This part turns on top of a robot arm's yaw servo and carries the tilting head between two supports.

Measure from the face of the yaw servo's horn and its axis.
- Yaw horn: 20 mm disc, four M3 threads on a 14 mm circle, with the head of an M3 centre screw standing on its face.
- Tilt axis: level, crossing the yaw axis 52 mm above the horn.
- The head is 51 mm wide along that axis and is lowered in from above. It needs 0.5 mm free at each end.
- One end has a servo horn with four 2.9 mm tapping screws on a 14 mm circle; its M3 centre screw goes in last.
- The other end turns in a ball bearing, 8 mm outside with a 9.5 mm flange, entered from outside.
- The head's lowest corner swings to 44 mm below the tilt axis.

The tilt servo can stall at 0.98 N m, all of it through the horn side. Indoor use, 10,000 a year.

A head lowered in from above, with a support at each end, calls for a U. I stamp it from 2 mm 5052-H32, 56 mm wide outside, so 52 mm remain for the 51 mm head.

The web's upper face lies 50 mm below the tilt axis, and the horn screws' heads reach up to 47.6 mm below it. The head's corner, at 44 mm, passes clear.

Each leg has the same pattern: an 8 mm bore with four M3 holes on a 14 mm circle. On one side the bore takes the bearing; on the other it lets the horn's centre screw in last. The bearing's bore is reamed after bending, because bending moves it, and has a 0.3 mm lead-in outside.

Only one leg carries the torque, so it twists the 25 mm web. At the spare holes 21.8 mm is left: 3 × 980 / (21.8 × 2²) = 34 MPa, which is safe. The leg ends are half round.

The part in CadQuery (millimetres):

```python
"""Long U bracket."""

import math
import cadquery as cq

SHEET = 2
BEND = 2  # inside radius, one thickness
M3_HOLE = 3.2
CLUSTER_BORE = 8
CLUSTER_CIRCLE = 14  # the four M3 holes of the 25-tooth disc horn
LEAD_IN = 0.3
U_WIDTH = 56
U_BREADTH = 25
U_AXIS = 52
U_LEG_ROWS = (17, 34)
U_WEB_PITCH = 36


def polar(radius, angle):
    return radius * math.cos(math.radians(angle)), radius * math.sin(math.radians(angle))


CLUSTER = [polar(CLUSTER_CIRCLE / 2, a) for a in (0, 90, 180, 270)]


def cluster(plane, bore=CLUSTER_BORE):
    """The hole pattern of the web and both legs: a bore with four M3 holes round it."""
    return plane.circle(bore / 2).pushPoints(CLUSTER).circle(M3_HOLE / 2)


t, top = SHEET, U_AXIS + U_BREADTH / 2
inside = (
    cq.Workplane("XY", origin=(0, 0, t))
    .box(U_BREADTH, U_WIDTH - 2 * t, top - t, centered=(True, True, False))
    .edges("|X and <Z")
    .fillet(BEND)
)
fork = (
    cq.Workplane("XY")
    .box(U_BREADTH, U_WIDTH, top, centered=(True, True, False))
    .edges("|X and <Z")
    .fillet(BEND + t)
    .cut(inside)
    .intersect(cq.Workplane("XZ").slot2D(2 * top, U_BREADTH, 90).extrude(U_WIDTH, both=True))
)

# the bore is reamed for the F693ZZ bearing
leg_holes = (
    cluster(cq.Workplane("XZ", origin=(0, 0, U_AXIS)))
    .pushPoints([(0, z - U_AXIS) for z in U_LEG_ROWS])
    .circle(M3_HOLE / 2)
    .extrude(U_WIDTH, both=True)
)
web_holes = (
    cluster(cq.Workplane("XY"))
    .rarray(1, U_WEB_PITCH, 1, 2)
    .circle(M3_HOLE / 2)
    .extrude(t)
)
fork = fork.cut(leg_holes).cut(web_holes)

fork = fork.faces("<Y").edges(cq.selectors.RadiusNthSelector(1)).chamfer(LEAD_IN)

result = fork
```
